A gland seals on a cable's inner sheath with a rubber diaphragm. On thin sheaths the metal behind the diaphragm is too far from the cable, and this piece fills the space. The fitter removes it by hand for sheaths over 25 mm.

Datum: front face of the metal nose that carries the diaphragm.

- Nose: bore 30.5 mm, flat front face from 31.1 to 33 mm across.
- Diaphragm: its rear face is 33 mm across at the datum and narrows forward at 55° from square.
- Sheaths of 21 to 25 mm pass through, fed from behind.
- 30 bar acts on the diaphragm from the front. No more than 3 mm beside a centred sheath may be left unbacked.
- -65 to +130 °C, damp salt air.
- 5,000 a year.

A bore of 25.5 mm passes the 25 mm sheath and leaves 2.6 mm beside the 21 mm one at its chamfered edge, inside the limit. The front of the head slopes at 55° from 27.5 to 32.4 mm across, so the diaphragm lies flat on this slope.

On the smallest sheath 30 bar gives 3 × 0.785 × (32.4² − 21²) = 1.4 kN. The head passes this to the nose's front face between 31.1 and 32.4 mm, 65 mm², at 22 MPa. Brass carries that without creeping at 130 °C. I turn it from hollow bar and nickel plate it.

A spigot 30.3 mm across and 4 mm long centres the bush with 0.2 mm of play, so it comes out by hand. At the rear the bore flares to 27.5 mm, which guides the sheath in.

CAD program (FreeCAD, mm):

```python
"""Backing bush. Its front end is at z = 0 and z runs rearward; the datum, the nose's front face, is at z = BUSH_HEAD_L."""

import math
import FreeCAD as App
import Part
from FreeCAD import Vector

EDGE = 0.3
PLAY = 0.2  # off the diameter of what slides inside
SEAT_ANGLE = 55  # from the square: the diaphragm's rear face and the slope that backs it
BORE = 30.5
NOSE_D = 33
BUSH_BORE, BUSH_FACE_D, BUSH_LAND, BUSH_SPIGOT_L = 25.5, 27.5, 0.5, 4


def rise(small, large, angle=SEAT_ANGLE):
    """Length along the axis of a sloping face between two diameters."""
    return (large - small) / 2 * math.tan(math.radians(angle))


BUSH_D, BUSH_SPIGOT_D = NOSE_D - 2 * EDGE, BORE - PLAY
BUSH_HEAD_L = rise(BUSH_FACE_D, BUSH_D) + BUSH_LAND
BUSH_L = BUSH_HEAD_L + BUSH_SPIGOT_L
BUSH_OUTSIDE = [(BUSH_FACE_D, 0), (BUSH_D, BUSH_HEAD_L - BUSH_LAND), (BUSH_D, BUSH_HEAD_L),
                (BUSH_SPIGOT_D, BUSH_HEAD_L), (BUSH_SPIGOT_D, BUSH_L - EDGE), (BUSH_SPIGOT_D - 2 * EDGE, BUSH_L)]
BUSH_INSIDE = [(BUSH_BORE + 2 * EDGE, 0), (BUSH_BORE, EDGE), (BUSH_BORE, BUSH_L - rise(BUSH_BORE, BUSH_FACE_D)), (BUSH_FACE_D, BUSH_L)]

points = [Vector(d / 2, 0, z) for d, z in BUSH_OUTSIDE + BUSH_INSIDE[::-1]]
profile = Part.Face(Part.makePolygon(points + points[:1]))

result = profile.revolve(Vector(0, 0, 0), Vector(0, 0, 1), 360)
Part.show(result)
```
